- Carries two folding blades under a drone's motor.
- Datum: the motor bell's lower face, z 0, on the rotor axis.
- Bell: a shaft head 10.95 across stands 3 mm out. M3 threads at (0, ±13). 12 mm vents at (±24, 0) go through a 2 mm floor.
- Blades pivot at (±24, 0). Roots are 20 wide, round-ended and 6.3 thick, with two 0.5 washers and a spring washer of 0.7 fitted height.
- Each pivot is a shoulder screw, 5 × 12 with M4 thread. A 2 mm plate closes the far side and holds the screw's other end.
- Each blade pulls outward with about 820 N at 4,800 rpm. Peak torque is 1.7 N m.
- Blades must fold at least 90° each way.
- Rain and spray. 320 a year.

Roots, washers and spring add up to 6.3 + 1 + 0.7 = 8 mm, so a centre block 8 mm high under a 5 mm flange sets the gap. The block is 24 mm wide. That leaves 2 mm to the round roots and lets the blades fold past a right angle.

Each shoulder enters a 5 mm seat, 2 mm deep, while the plate holds its other end. The screw thus works in double shear: 820/(2 × 19.6) = 21 MPa. The seat bears about 410/(5 × 2) = 41 MPa, which suits 7075 better than a moulded hub.

Two dogs, 11.8 across, drop into the bell's vents and take the torque, about 35 N each, so the M3 screws only clamp. The dogs also lengthen the M4 threads to 7 mm. An 11 mm bore centres the hub on the shaft head.

I mill bore and both seats in one set-up. The seats are held to H7 and within 0.025 mm, so both screws enter together. Four 8 mm holes take out weight.

The model, in build123d:

```python
"""Propeller hub."""

from build123d import *

CUT = Mode.SUBTRACT
SIDES = (1, -1)  # right, left
CLEAR_M3 = 3.4
PIVOT_R = 24
HUB_T, HUB_GAP, HUB_EAR_D, HUB_BLOCK, HUB_CORNER, HUB_BORE = 5, 8, 18, (24, 36), 6, 11
HUB_PLATE_T, HUB_SCREW_Y, DOG_D, DOG_H = 2, 13, 11.8, 4
HUB_WINDOWS, HUB_WINDOW_D = [(x, y) for x in (-6.7, 6.7) for y in (-10, 10)], 8
PIVOT_D = 5
PIVOT_L = 12
PIVOT_SEAT = PIVOT_L - HUB_GAP - HUB_PLATE_T


def posts(places, z0, z1, d, mode=Mode.ADD):
    add([Solid.make_cylinder(d / 2, abs(z1 - z0), Plane((x, y, min(z0, z1)))) for x, y in places], mode=mode)


def disc(z0, z1, d, mode=Mode.ADD):
    posts([(0, 0)], z0, z1, d, mode)


HUB_SCREWS = [(0, s * HUB_SCREW_Y) for s in SIDES]
PIVOTS = [(s * PIVOT_R, 0) for s in SIDES]


def hub_outline():
    with BuildSketch() as outline:
        RectangleRounded(*HUB_BLOCK, HUB_CORNER)
        SlotCenterToCenter(2 * PIVOT_R, HUB_EAR_D)
        fillet([v for v in outline.vertices() if abs(v.Y) < HUB_EAR_D / 2 + 0.1 and abs(v.X) < PIVOT_R - 1], 2.9)
    return outline.sketch


with BuildPart() as hub:
    extrude(hub_outline(), -HUB_T)
    with BuildSketch(Plane.XY.offset(-HUB_T)):
        RectangleRounded(*HUB_BLOCK, HUB_CORNER)
    extrude(amount=-HUB_GAP)
    disc(0, -HUB_T - HUB_GAP, HUB_BORE, CUT)  # centres on the shaft's head
    posts(HUB_SCREWS, 0, -HUB_T - HUB_GAP, CLEAR_M3, CUT)
    posts(PIVOTS, 0, DOG_H, DOG_D)  # dogs: they take the torque from two of the bell's vents
    posts(PIVOTS, DOG_H, -HUB_T, 4, CUT)  # M4
    posts(PIVOTS, PIVOT_SEAT - HUB_T, -HUB_T, PIVOT_D, CUT)
    posts(HUB_WINDOWS, 0, -HUB_T - HUB_GAP, HUB_WINDOW_D, CUT)

result = hub.part
```
